Each wire reel on our cart turns on a fixed axle that stands out from a steel fork. Design the axle; with two reels per cart that makes 24 a year.

Measure from the fork's outer face. The fork is 5 mm thick with a 17 mm hole. A plastic reel case lies on it with an 11 mm thick back and a 30.5 mm hole, and must not be crushed. The reel's moulded hub has a 20 mm bore from 16 to 100 mm and must turn freely in frost and rain. A 3 mm brake washer follows at 100 mm; it must not turn, and its hole has two flats 15.3 mm apart. A spring 30 mm long when set presses on it, held by a knob with an M8 stud, 17 mm long.

The full reel weighs 17 kg, centred 75 mm out. Drag is 1 N m.

All but the two flats is round about one axis, so the axle is turned from S235; the flats are then milled, and it is zinc-plated.

A 16 mm threaded shank goes through the fork to a lock nut. The 30 mm shoulder outside it is 11 mm long, exactly the thickness of the case's back. The nut therefore draws steel onto steel, and the 40 mm collar only keeps the case in place.

The journal is 19.7 mm. The 0.3 mm of play covers the zinc and a hub that shrinks in the cold. The collar's face at 16 mm sets the hub's position.

From 98 mm outward two flats, 15 mm across, hold the brake washer against turning. The axle ends at 130 mm with an M8 thread 20 mm deep, so the knob still has 14 mm of engagement when the spring is set.

The reel's 167 N gives 12.5 N m at the fork. That is about 51 MPa in the thread's core, even without help from the clamped shoulder.

The part in CadQuery (millimetres):

```python
"""Reel axle. Its shoulder reaches through the case and is drawn onto the steel fork; its flats keep the brake washer from turning."""

import cadquery as cq

CASE_BACK = 11
REEL_SLEEVE_D = 30
REEL_COLLAR_Z = 16
REEL_AXLE_END = 130
REEL_FLATS = 15
BRAKE_Z = 100
REEL_HUB_BORE, REEL_HUB_PLAY = 20, 0.3  # the moulded hub runs free on its plated axle in frost and rain
SIDES = (1, -1)
PITCH = {8: 1.25}


def tapped(body, d, depth, point):
    """Blind threads; the tap drill goes three pitches deeper."""
    top = cq.Workplane("XY", origin=point)
    thread = top.circle(d / 2).extrude(-depth)
    drill = top.circle(round(d - PITCH[d], 1) / 2).extrude(-(depth + 3 * PITCH[d]))
    return body.cut(thread).cut(drill)


r, journal, end = REEL_SLEEVE_D / 2, (REEL_HUB_BORE - REEL_HUB_PLAY) / 2, REEL_AXLE_END
axle = (
    cq.Workplane("XZ")
    .polyline([
        (0, -28), (6.5, -28), (8, -26.5), (8, 0), (r, 0), (r, CASE_BACK),
        (20, CASE_BACK), (20, REEL_COLLAR_Z), (journal, REEL_COLLAR_Z),
        (journal, end - 1), (9, end), (0, end),
    ])
    .close()
    .revolve(360, (0, 0, 0), (0, 1, 0))
)
flats = (
    cq.Workplane("XY", origin=(0, 0, BRAKE_Z - 2))
    .pushPoints([(s * (REEL_FLATS / 2 + 11) / 2, 0) for s in SIDES])
    .rect(11 - REEL_FLATS / 2, 22)
    .extrude(end - (BRAKE_Z - 2))
)
axle = tapped(axle.cut(flats), 8, 20, (0, 0, end))

result = axle
```
